Design the body of a robot vacuum's slide-out dirt bin, 50,000 a year, holding 0.3 l and an 8 W fan. From the floor under the robot's centre, rear +y, its bay is 195 wide from y 83, flares 45° to radius 159, and allows z 21 to 67.7, lower at the hinge. Rails at x ±95 run under its front corners, up to z 20.8. A soft lip round a 110 by 11 duct, centred at z 38, presses on the front at y 85 over 130 by 31 and swings up 4° about y -23, z 38. A 50 mm impeller turns at y 117 under a plate at z 56.5, screwed at (±33.5, 97) and (±33.5, 132); a filter hood's 28 mm neck meets it from below at z 45, with screws at (±54, 114). The lid screws on at (±52, 94) and (±56, 137), a grille cover 82 wide at y 148, with its screws at x ±37.9, z 36. A foam outlet filter, 52 wide and 4 thick, stands just before that cover, centred at x -9.2. The floor tray hinges on 2 mm pins at y 150.2, z 19.3, and clips in at (±91, 102).

It is one ABS moulding, painted where it shows. The outer walls taper both ways from z 40.5, from 2.3 mm to about 1.6 mm thick, so the mould parts there. Slides form the front inlet, the rear seat and the hinge holes.

A deck from z 45 to 47 splits the bin: dirt below, fan above. It ends at x ±61, and partitions near x ±43 close off the fan, so the dirt can also fill side pockets up to the lid.

On the deck stands the scroll, radius 29.3 mm, set 2.5 mm off the impeller's axis. The gap round the wheel grows from about 1.8 to 6.8 mm toward the outlet.

The inlet is 0.5 mm larger all round than the duct. The land round it is 135 mm wide and flat to z 53; above that it slopes forward to follow the lip as it swings.

Wells in the front corners have 2 mm floors with slots for the tray's clips.

The model, in build123d:

```python
"""Bin body."""

import math
from build123d import *

WALL = 2.0
THIN = 1.6
DRAFT = 1.0
BOSS_D = 6.5
PILOT_D = 2.3
SMALL_BOSS_D, SMALL_PILOT_D, SMALL_CLEAR_D = 4.8, 1.7, 2.4  # for 2.2 tapping screws
BODY_R = 159
FLOOR_Z = 10
SKIRT_Z = 21
CREASE_Z = 40.5
RIM_Z = 70
DUCT_X = 55
DUCT_ZS = (32.5, 43.5)
SEAL_FLARE = 9.5
SEAL_LAND_X = 67.5
HEAD_PIVOT = (-23, 38)
HEAD_LIFT = 4
BIN_X = 97
BIN_FRONT = 85
BIN_BEARING = 135
BIN_TOP = 69.7
BIN_GATE = (SEAL_LAND_X + 7, BIN_FRONT - 2, CREASE_Z)
FAN_COVER_X = 41
FAN_COVER_Y = 148
FAN_Y = 117
FAN_EYE_D = 28
FAN_DECK = (45, 47)
FAN_DECK_X = 61
SCROLL_TOP = 56.5
FAN_ROOM_X = 42.5
PLENUM_SCREW = (54, 114)
TRAY_HINGE = (150.2, 19.3)
TRAY_LUG_X = 43.9
TRAY_LUG_R = 2.2
TRAY_PIN = (2, 6)
TRAY_CLIP_XS = (90.4, 92)
TRAY_CLIP_YS = (99, 105)
TRAY_CLIP_GRIP = 0.6
LID_SCREWS = [(52, 94), (56, 137)]
PLATE_SCREWS = [(33.5, 97), (33.5, 132)]
FAN_COVER_SCREW = (37.9, 36)
ADD = Mode.ADD
CUT = Mode.SUBTRACT
ASIDE = Mode.PRIVATE


def polar(r, bearing):
    return r * math.sin(math.radians(bearing)), -r * math.cos(math.radians(bearing))


def both(points):
    """The points and their mirror images on the other side of the robot."""
    return [(side * p[0], *p[1:]) for side in (1, -1) for p in points]


def lean(height, angle=DRAFT):
    return abs(height) * math.tan(math.radians(angle))


def outline(*corners):
    """A polygon; a corner (x, y, r) is rounded."""
    with BuildSketch() as sketch:
        Polygon(*[c[:2] for c in corners], align=None)
        for x, y, r in [c for c in corners if len(c) > 2 and c[2]]:
            fillet(sketch.vertices().sort_by_distance((x, y, 0))[0], r)
    return sketch.sketch


def symmetric(*half):
    return outline(*half, *[(-c[0], *c[1:]) for c in reversed(half)])


def rect(x0, x1, y0, y1, r=0):
    return outline((x0, y0, r), (x1, y0, r), (x1, y1, r), (x0, y1, r))


def discs(d, points=((0, 0),)):
    with BuildSketch() as sketch:
        with Locations(*[tuple(p[:2]) for p in points]):
            Circle(d / 2)
    return sketch.sketch


def grown(sketch, by):
    return Sketch([Face(face.outer_wire().offset_2d(by, kind=Kind.INTERSECTION)) for face in sketch.faces()]) if by else sketch


def pair(sketch):
    return sketch + sketch.mirror(Plane.YZ)


def feature(shape, mode):
    if mode != ASIDE:
        add(shape, mode=mode)
    return shape


def pull(sketch, z0, z1, mode=ADD, draft=DRAFT, on=Plane.XY):
    """Extrudes the sketch from height z0 to z1 over the plane, narrowing by the draft."""
    with BuildPart() as prism:
        extrude(sketch, amount=z1 - z0, dir=(0, 0, 1))
    solids = prism.solids()
    if draft:
        solids = [s.draft([f for f in s.faces() if abs(f.normal_at().Z) < 0.5], Plane.XY, math.copysign(1, z1 - z0) * draft) for s in solids]
    return feature(Part([s.moved(on.location * Pos(0, 0, z0)) for s in solids]), mode)


def straight(sketch, z0, z1, mode=ADD, on=Plane.XY):
    return pull(sketch, z0, z1, mode, 0, on)


def hole(d, points, z0, z1, on=Plane.XY):
    return straight(discs(d, points), z0, z1, CUT, on)


def bosses(points, z0, z1, small=False, depth=None, on=Plane.XY):
    """Screw bosses from z0 to z1, with the pilot hole entering at z1."""
    d, pilot = (SMALL_BOSS_D, SMALL_PILOT_D) if small else (BOSS_D, PILOT_D)
    pull(discs(d + 2 * lean(z1 - z0), points), z0, z1, on=on)
    depth = depth or abs(z1 - z0)
    pull(discs(pilot + lean(depth, 0.8), points), z1, z1 + math.copysign(depth, z0 - z1), CUT, 0.8, on)


def bin_outline(x, r, grow=0.0, front=BIN_FRONT):
    """The bin from above: half width x, flaring along the seams to radius r."""
    shift = grow * math.sqrt(2)
    far = polar(BODY_R + 40, BIN_BEARING)
    return symmetric((x + grow, front - grow), (x + grow, x + grow - shift), (far[0], far[1] - shift), (far[0], BODY_R + 40)) & discs(2 * r)


REAR = Plane.XZ  # heights over it are -y


def duct(grow=0.0):
    """The nozzle's bore, seen from behind."""
    return rect(-DUCT_X - grow, DUCT_X + grow, DUCT_ZS[0] - grow, DUCT_ZS[1] + grow, 1 + grow)


BIN_WALL, LID_Z, LID_CUP_Z = 2.4, BIN_TOP - WALL, BIN_TOP - 2 - THIN
DECK_MID_Z = sum(FAN_DECK) / 2
SCROLL_AT, SCROLL_R = (-2.5, FAN_Y + 0.5), 29.3
OUTLET_FILTER, OUTLET_AT = (52, SCROLL_TOP - FAN_DECK[1] + 2, 4), (-9.2, FAN_COVER_Y - 0.3)
TRAY_LEDGE_X = TRAY_CLIP_XS[1] - TRAY_CLIP_GRIP
TRAY_LEDGE_Z = SKIRT_Z + WALL


def fan_cover_notch(mode=ASIDE):
    return straight(symmetric((FAN_COVER_X + 0.3, FAN_COVER_Y), (FAN_COVER_X + 0.6, BODY_R + 5)), FLOOR_Z - 1, RIM_Z, mode)


def bin_inlet(grow=0.0):
    """A window in the lower half of the front wall. In a full bin, dirt lies above its sill too."""
    return pull(duct(0.5 + grow), 1 - BIN_FRONT, -BIN_FRONT - BIN_WALL - 0.4, ASIDE, 0.6, REAR)


def seal_land():
    """The duct seal's land, seen from the side: flat round the inlet, then a ramp that follows the lip's upper edge as the head rises"""
    pivot, knee = Vector(*HEAD_PIVOT), Vector(BIN_FRONT, DUCT_ZS[1] + SEAL_FLARE)
    crest = pivot + (knee - pivot).rotate(Axis.Z, HEAD_LIFT + 1)
    return outline((BIN_FRONT, SKIRT_Z), (BIN_FRONT + 1, SKIRT_Z), (BIN_FRONT + 1, crest.Y), (crest.X, crest.Y), (knee.X, knee.Y))


def both_ways(sketch, low, high, mode=ADD, middle=DECK_MID_Z):
    """A wall drafted up and down from that height; a room (CUT) widens away from it."""
    for z in (low, high):
        pull(sketch, middle, z, mode, -DRAFT if mode == CUT else DRAFT)


def clip_slots(grow=0.0):
    """The slots that the tray's clips snap through, each with a lead-in."""
    x0, x1, (y0, y1) = TRAY_CLIP_XS[0] - 1.4 - grow, TRAY_LEDGE_X + grow, TRAY_CLIP_YS
    section = outline((x0 - 0.1, SKIRT_Z - 0.5), (x1 + 1, SKIRT_Z - 0.5), (x1 + 0.05, SKIRT_Z + 1), (x1 + 0.05, TRAY_LEDGE_Z), (x0, TRAY_LEDGE_Z))
    return straight(pair(section), -y0 + 0.6 + grow, -y1 - 0.6 - grow, ASIDE, REAR)


plan, (y, z), r, deck = bin_outline(BIN_X, BODY_R), TRAY_HINGE, TRAY_LUG_R, FAN_DECK[1]
inside = grown(plan, -BIN_WALL) - symmetric((TRAY_LUG_X + 1, FAN_COVER_Y - BIN_WALL), (TRAY_LUG_X + 1, y - 2), (BIN_X, y - 2), (BIN_X, BODY_R))
partitions = pair(rect(FAN_ROOM_X, FAN_ROOM_X + WALL + 0.2, BIN_FRONT, BODY_R)) & grown(plan, -1)
with BuildPart() as body:
    both_ways(plan, SKIRT_Z, LID_Z, middle=CREASE_Z)
    both_ways(inside, SKIRT_Z, LID_Z, CUT)
    # Land of the duct seal, and the stub of the gate beside it
    straight(seal_land(), -SEAL_LAND_X, SEAL_LAND_X, on=Plane.YZ)
    straight(rect(BIN_GATE[0] - 3, BIN_GATE[0] + 3, BIN_GATE[1], BIN_FRONT + 1), CREASE_Z, CREASE_Z - WALL)
    # Deck of the fan, with two partitions that part it from the dirt's side pockets; the filter's hood is screwed under its eye
    straight(rect(-FAN_DECK_X, FAN_DECK_X, BIN_FRONT, BODY_R) & grown(plan, -1), *FAN_DECK)
    pull(partitions, DECK_MID_Z, LID_Z)
    hole(FAN_EYE_D, [(0, FAN_Y)], *FAN_DECK)
    hole(SMALL_CLEAR_D, both([PLENUM_SCREW]), *FAN_DECK)
    pull(rect(-FAN_COVER_X - 1, FAN_COVER_X + 1, FAN_COVER_Y - BIN_WALL - 2, FAN_COVER_Y + 2), LID_Z, deck, CUT, 3)  # exhaust
    # A well in each front corner, whose floor takes a clip of the tray and closes the step over the bin's rail
    well = rect(TRAY_CLIP_XS[0] - 2.2, BODY_R, BIN_FRONT, TRAY_CLIP_YS[1] + 1.4)
    pull(pair(grown(well, WALL)) & grown(plan, -1), DECK_MID_Z, SKIRT_Z)
    pull(pair(well) & grown(plan, -BIN_WALL - 0.1), DECK_MID_Z, TRAY_LEDGE_Z, CUT)
    add(clip_slots(), mode=CUT)
    # A lug of the tray's hinge on either side of the fan cover
    lug = straight(discs(2 * r, [TRAY_HINGE]) + rect(y - r, y + r, z, SKIRT_Z), -BIN_X, BIN_X, ASIDE, Plane.YZ)
    add(lug & pull(pair(rect(FAN_COVER_X, TRAY_LUG_X, y - 5, y + 5)), SKIRT_Z, z - r - 1, ASIDE, 0.6))
    hole(TRAY_PIN[0] - 0.03, [TRAY_HINGE], -BIN_X, BIN_X, Plane.YZ)
    # Scroll, the pegs before the outlet filter, and bosses
    x = SCROLL_AT[0] - SCROLL_R
    outlet = outline((x + 0.2, SCROLL_AT[1] + 2), (0, FAN_Y), (16, 138), (16, BODY_R), (x - 4, BODY_R))
    room = discs(2 * SCROLL_R, [SCROLL_AT]) + outlet
    pull((discs(2 * SCROLL_R + 3.6, [SCROLL_AT]) + grown(outlet, 1.8) - room) & rect(-BIN_X, BIN_X, BIN_FRONT + 1, FAN_COVER_Y + 1), deck, SCROLL_TOP)
    pull(discs(2.6, [(OUTLET_AT[0] + side * 20, OUTLET_AT[1] - OUTLET_FILTER[2] - 1.4) for side in (1, -1)]), deck, deck + 7)
    bosses(both(PLATE_SCREWS), deck, SCROLL_TOP, small=True, depth=7)
    bosses(both(LID_SCREWS), deck, LID_CUP_Z, small=True, depth=7)
    # Inlet, way of the fan's leads, seat of the fan cover, and holes for its screws, which a driver reaches through the inlet
    add(bin_inlet(), mode=CUT)
    straight(rect(-3, 3, BIN_FRONT - 1, BIN_FRONT + 4), LID_Z - 3, LID_Z, CUT)
    fan_cover_notch(CUT)
    hole(SMALL_CLEAR_D, both([FAN_COVER_SCREW]), -FAN_COVER_Y, BIN_WALL + 1 - FAN_COVER_Y, REAR)

result = body.part
```
